The steered gearbox of a driverless truck hangs from its lid. Take the steering axis and the lid's upper face as datum, with x toward a layshaft at 78 mm. A flat gear disc lies on that face, and eight M8 screws on a 139 mm circle, the first at 22.5° from x, come down through it. A 47 x 12 mm ball bearing on the axis carries the motor's pinion; it must sit 9 mm deep and hold the pinion's distance from the layshaft. The housing's flat rim is 15 mm below. It has M6 threads on a 154 mm circle about x = 74, at ±60° and ±110°, and on a 92 mm circle about the axis, at 110°, 180° and 250°. Its two 6 mm dowels are at x = 79.4, y = ±76.8. The wheel pushes up with up to 11.4 kN, and drives with 2.8 kN at the floor, 306 mm below. Oil must stay in. Make 200 a year.

The lid is a structural part: 2.8 kN at 306 mm makes 0.85 kN m, which puts about 3 kN on the hardest-pulled M8 screw. It fills the whole 15 mm down to the rim, which in S355 is thick enough to take these threads directly.

Its outline is drawn round two circles, of 82 mm radius about the steering axis and 85 mm about x = 70. This covers both screw patterns, but for the M6 countersinks at ±60°: they nick the lid's upper edge by 0.8 mm, and below that their cones are whole. The seven M6 screws are countersunk, because the gear disc lies flat on top.

The bearing's seat is 47 mm wide and 9 mm deep, over a ledge with a 41 mm opening.

Outline and holes are laser-cut and drilled, but the gear mesh needs better. One dowel hole is reamed; the bearing seat and the second dowel's slot are then milled in one set-up, measured from it. The slot is 6 x 7 mm and points at the first dowel, so it stops rotation while the dowels' spacing may vary. Liquid gasket seals the faces and the threads that go through.

The part in CadQuery (millimetres):

```python
"""Gearbox lid. One dowel locates it in a reamed hole; the other clocks it in a slot that points at the first.
Both its faces and the threads through it are bedded in liquid gasket, which is not drawn.
Here z counts from the floor, so the lid's upper face is at z = 306"""

from math import cos, radians, sin
import cadquery as cq

SPUR_M = 1.5
SPUR_TEETH = (17, 87)
LAY_X = SPUR_M * sum(SPUR_TEETH) / 2
TRAY_TOP = 291
DOWEL_D, DOWEL_SLOT = 6, 7
LID_T = 15
SLEW_PCD = (139, 217)
DISC_Z = TRAY_TOP + LID_T
INPUT_BEARING_Z = 297
CLEAR = {3: 3.4, 4: 4.5, 5: 5.5, 6: 6.6, 8: 9, 10: 11, 12: 13.5, 16: 17.5}


def pear(u0, r0, u1, r1):
    """The outline round two circles on the u axis."""
    c = (r0 - r1) / (u1 - u0)
    s = (1 - c * c) ** 0.5
    a, b, p, q = (u0 + r0 * c, r0 * s), (u0 + r0 * c, -r0 * s), (u1 + r1 * c, -r1 * s), (u1 + r1 * c, r1 * s)
    return (
        cq.Workplane("XY", origin=(0, 0, TRAY_TOP))
        .moveTo(*a)
        .threePointArc((u0 - r0, 0), b)
        .lineTo(*p)
        .threePointArc((u1 + r1, 0), q)
        .close()
    )


def polar(d, angles, u=0):
    return [(u + d / 2 * cos(radians(a)), d / 2 * sin(radians(a))) for a in angles]


def sunk(m):
    """Clearance hole for ISO 10642 screws: hole diameter, head diameter, angle."""
    return CLEAR[m], round(2.24 * m + 0.05, 1), 90


LID_HOLES = polar(154, (-110, -60, 60, 110), LAY_X - 4) + polar(92, (110, 180, 250))
LID_DOWELS = polar(154, (-86, 86), LAY_X - 4)
TRAY_OUT = (0, 55, LAY_X - 8, 85)
LID_BORE = 41

result = (
    pear(0, 82, *TRAY_OUT[2:])
    .extrude(LID_T)
    .faces(">Z")
    .workplane(origin=(0, 0, DISC_Z))
    .cboreHole(LID_BORE, 47, DISC_Z - INPUT_BEARING_Z)
    .pushPoints(LID_HOLES)
    .cskHole(*sunk(6))
    .pushPoints(LID_DOWELS[:1])
    .hole(DOWEL_D)
    .pushPoints(LID_DOWELS[1:])
    .slot2D(DOWEL_SLOT, DOWEL_D, 90)
    .cutThruAll()
    .pushPoints(polar(SLEW_PCD[0], [22.5 + 45 * k for k in range(8)]))
    .hole(8)
)
```
